- Needed: 100 a year, for the left hip of a 2.4 kg walking robot used indoors.
- Job: link the vertical yaw drive in the pelvis to the leg's roll drive below.
- Datum: roll axis, running fore and aft. x outboard, y rearward, z up.
- Yaw drive: axis at x 10, y 0; horn face at z 48.0, looking down; 10 mm hub, 2 mm deep; M2 threads on a 16 mm circle. Round it a 32 mm ring presses down at the same level.
- Roll drive: front horn face at y −25.2, same horn, already fitted. Rear bush with an 8 mm seat; inner face of the link at y 24.2, ±0.4.
- The hip block, with the thigh's upper end on it, sweeps a 45.4 mm radius about the roll axis, 15° in to 45° out. Its lead leaves at the rear.
- Load: 0.7 N·m of roll torque on one leg, 2.8 with the servo stalled; 53 N at the ring's edge.

Two cheeks hold the roll joint and a web takes the yaw horn, so I fold an inverted U from 1.52 mm aluminium 5052. The web's underside is at 46.5 mm, 1.1 mm clear of the sweep below it. The yaw horn's screws have their heads in that gap: low heads, 0.6 mm high, leave 0.5 mm, and ordinary M2 heads would not fit. The web widens to a 33 mm disc under the ring, so the ring's whole face is carried.

The yaw horn gets a closed hole with four screws, since it is approached straight from below. The front roll horn gets an open half ring with five, which slides over the fitted hub. The rear cheek is cut to a waist, to let the roll servo's lead past.

Roll torque enters by the front cheek alone and twists the 28 mm web: 3 × 700 / (28 × 1.52²) = 32 MPa. A stalled servo would bring 130 MPa on the same sum, above yield in shear. The folds and the ring help, but a jammed hip must be tested.

CAD program (CadQuery, mm):

```python
"""Left hip yoke."""

import math
import cadquery as cq

T = 1.52  # bracket sheet
R = T  # inside bend radius
M2_CLEAR = 2.2
SERVO_L = 40
SERVO_END = 10  # axis to the near end
SERVO_MID = SERVO_L / 2 - SERVO_END
SERVO_H = 38
LUG_H = 1.2
HALF = SERVO_H / 2 + LUG_H
EAR = 2.7  # metal round a screw's centre
HORN_UP = 5
HORN_R = 10.5
HUB_R = 5
HORN_PCR = 8
IDLER_UP = 4
HORN_FACE, IDLER_FACE = HALF + HORN_UP, HALF + IDLER_UP
IDLER_EYE = 8
BUSH_SEAT = 8
RING_D = 32
RING_SEAT = RING_D / 2 + 0.5
YOKE_UP = 46.5  # roll axis to the hip yoke's web
YOKE_IN, YOKE_OUT = -4, 24


def outline(y, *corners):
    """A sheet with a closed outline, from y toward -y; a third number rounds its corner."""
    sheet = cq.Workplane("XZ", origin=(0, y, 0)).polyline([c[:2] for c in corners]).close().extrude(T)
    for c in corners:
        if len(c) > 2:
            corner = cq.selectors.NearestToPointSelector((c[0], y - T / 2, c[1]))
            sheet = sheet.edges("|Y").edges(corner).fillet(c[2])
    return sheet


def bend(y, side):
    """A right-angle bend, inside radius R, about the line at y and top; it bulges up and toward side."""
    c = math.sqrt(0.5)
    inner, outer = R, R + T
    return (
        cq.Workplane("YZ", origin=(YOKE_IN, y, top))
        .moveTo(0, inner)
        .threePointArc((side * inner * c, inner * c), (side * inner, 0))
        .lineTo(side * outer, 0)
        .threePointArc((side * outer * c, outer * c), (0, outer))
        .close()
        .extrude(YOKE_OUT - YOKE_IN)
    )


def horn_eye(sheet, y, opening):
    """The half ring with five screw holes that slides onto a horn's hub."""
    eye = cq.Workplane("XZ", origin=(0, y, 0)).transformed(rotate=(0, 0, opening))
    inner, outer = HORN_PCR - EAR, HORN_PCR + EAR
    ring = (
        eye.moveTo(0, outer)
        .threePointArc((-outer, 0), (0, -outer))
        .threePointArc((EAR, -HORN_PCR), (0, -inner))
        .threePointArc((-inner, 0), (0, inner))
        .threePointArc((EAR, HORN_PCR), (0, outer))
        .close()
        .extrude(T)
    )
    return (
        sheet.cut(eye.circle(HORN_PCR - 1).extrude(T))
        .cut(eye.center(HORN_R, 0).rect(2 * HORN_R, 2 * HORN_PCR).extrude(T))
        .union(ring)
        .cut(eye.polarArray(HORN_PCR, 90, 180, 5).circle(M2_CLEAR / 2).extrude(T))
    )


def horn_seat(sheet, centre, count=4):
    """A pilot hole for a horn's hub, with screw holes round it."""
    seat = cq.Workplane("XY", origin=centre)
    return sheet.cut(seat.circle(HUB_R + 0.15).extrude(T)).cut(
        seat.polarArray(HORN_PCR, 45, 360, count).circle(M2_CLEAR / 2).extrude(T)
    )


top = YOKE_UP - R

horn_cheek = outline(
    -HORN_FACE, (YOKE_IN, top), (YOKE_IN, 6), (6.5, -7.5), (YOKE_OUT, 10, 8), (YOKE_OUT, top)
)
horn_cheek = horn_eye(horn_cheek, -HORN_FACE, 225)

# waisted, to pass the roll servo's lead
idler_cheek = outline(
    IDLER_FACE + T,
    (YOKE_IN, top), (YOKE_IN, 0), (7.5, 0), (9, 27, 8), (YOKE_OUT, 37, 3), (YOKE_OUT, top),
)
idler = cq.Workplane("XZ", origin=(0, IDLER_FACE + T, 0))
idler_cheek = idler_cheek.union(idler.circle(IDLER_EYE).extrude(T)).cut(
    idler.circle(BUSH_SEAT / 2).extrude(T)
)

web = (
    cq.Workplane("XY", origin=(0, 0, YOKE_UP))
    .moveTo((YOKE_IN + YOKE_OUT) / 2, (IDLER_FACE - HORN_FACE) / 2)
    .rect(YOKE_OUT - YOKE_IN, HORN_FACE + IDLER_FACE - 2 * R)
    .extrude(T)
    .union(cq.Workplane("XY", origin=(SERVO_MID, 0, YOKE_UP)).circle(RING_SEAT).extrude(T))
)
web = horn_seat(web, (SERVO_MID, 0, YOKE_UP))

result = (
    web.union(bend(R - HORN_FACE, -1))
    .union(bend(IDLER_FACE - R, 1))
    .union(horn_cheek)
    .union(idler_cheek)
)
```
